A plastic brush drum is driven from a hub inside it. The part between them passes on the torque and carries the drum.

Datum: the hub's flange face, on its axis.

- Hub: flange 140 across, with six M8 threads on a 120 circle, the first at 30 degrees. A spigot of 50 stands out 3, with an oil plug 42 across in it that must stay reachable.
- Drum: a shoulder level with the datum, in a recess of 218 bore. Six M8 bolts on a 170 circle, the first at 0 degrees, clamp the part to steel sleeves, 14 across, which run through the plastic, end level with the shoulder and drive the drum. Between the bolts are six 10 mm rinsing holes, which must stay open.
- Torque: 390 Nm when the drum jams.
- Side load: 1.7 kN on the drum, acting about 96 inboard of the part.
- Stones and sand; the drum is changed on site.
- 60 a year.

All the interfaces lie in one plane, so a flat disc does the job. I cut it on the laser from 8 mm 304, 217.5 across, which drops into the 218 recess with 0.5 of play. The 50.5 bore fits over the spigot and leaves the oil plug in the open.

Six 9 mm holes on the 120 circle take the hub's screws. In a jam each carries 390 / (0.060 × 6) = 1,080 N. Six more on the 170 circle take the drum's bolts, at 765 N each; these are drilled in a jig. The 10 mm holes between them continue the drum's own, so silt is rinsed out of its bore.

The side load makes 1.7 kN × 96 mm = 163 Nm. That puts about 4 × 163 / (6 × 0.17) = 640 N on the worst outer bolt. Where this pulls the disc off the hub's flange, the disc hangs on the two nearest hub screws. The line through them lies 85 - 52 = 33 mm inside the bolt, and has 60 - 9 = 51 mm of metal between their centres. The disc bends there with 640 × 33 / (51 × 8² / 6) = 39 MPa. 304 yields at about 200, so 8 mm is strong enough.

The model, in CadQuery:

```python
"""Drum disc."""

import math
import cadquery as cq

CLEAR = {3: 3.4, 5: 5.5, 6: 6.6, 8: 9, 10: 11, 16: 17}
CUT_PLAY = 0.5


def polar(radius, angle):
    return (radius * math.cos(math.radians(angle)), radius * math.sin(math.radians(angle)))


def circle_of(count, pcd, start=0):
    return [polar(pcd / 2, start + 360 * k / count) for k in range(count)]


DRIVE_BOLTS = circle_of(6, 120, 30)
DISC_PILOT = 50
DRUM_MOUTH = 218
DISC_T = 8
DISC_PCD = 170
DISC_BOLTS, DISC_VENTS, DISC_VENT_D = circle_of(6, DISC_PCD), circle_of(6, DISC_PCD, 30), 10  # the water rinses the drum's bore through the vents

result = (
    cq.Workplane("XY")
    .circle((DRUM_MOUTH - CUT_PLAY) / 2)
    .circle((DISC_PILOT + CUT_PLAY) / 2)
    .extrude(DISC_T)
    .faces(">Z")
    .workplane(origin=(0, 0, DISC_T))
    .pushPoints(DRIVE_BOLTS + DISC_BOLTS)
    .hole(CLEAR[8])
    .faces(">Z")
    .workplane(origin=(0, 0, DISC_T))
    .pushPoints(DISC_VENTS)
    .hole(DISC_VENT_D)
)
```
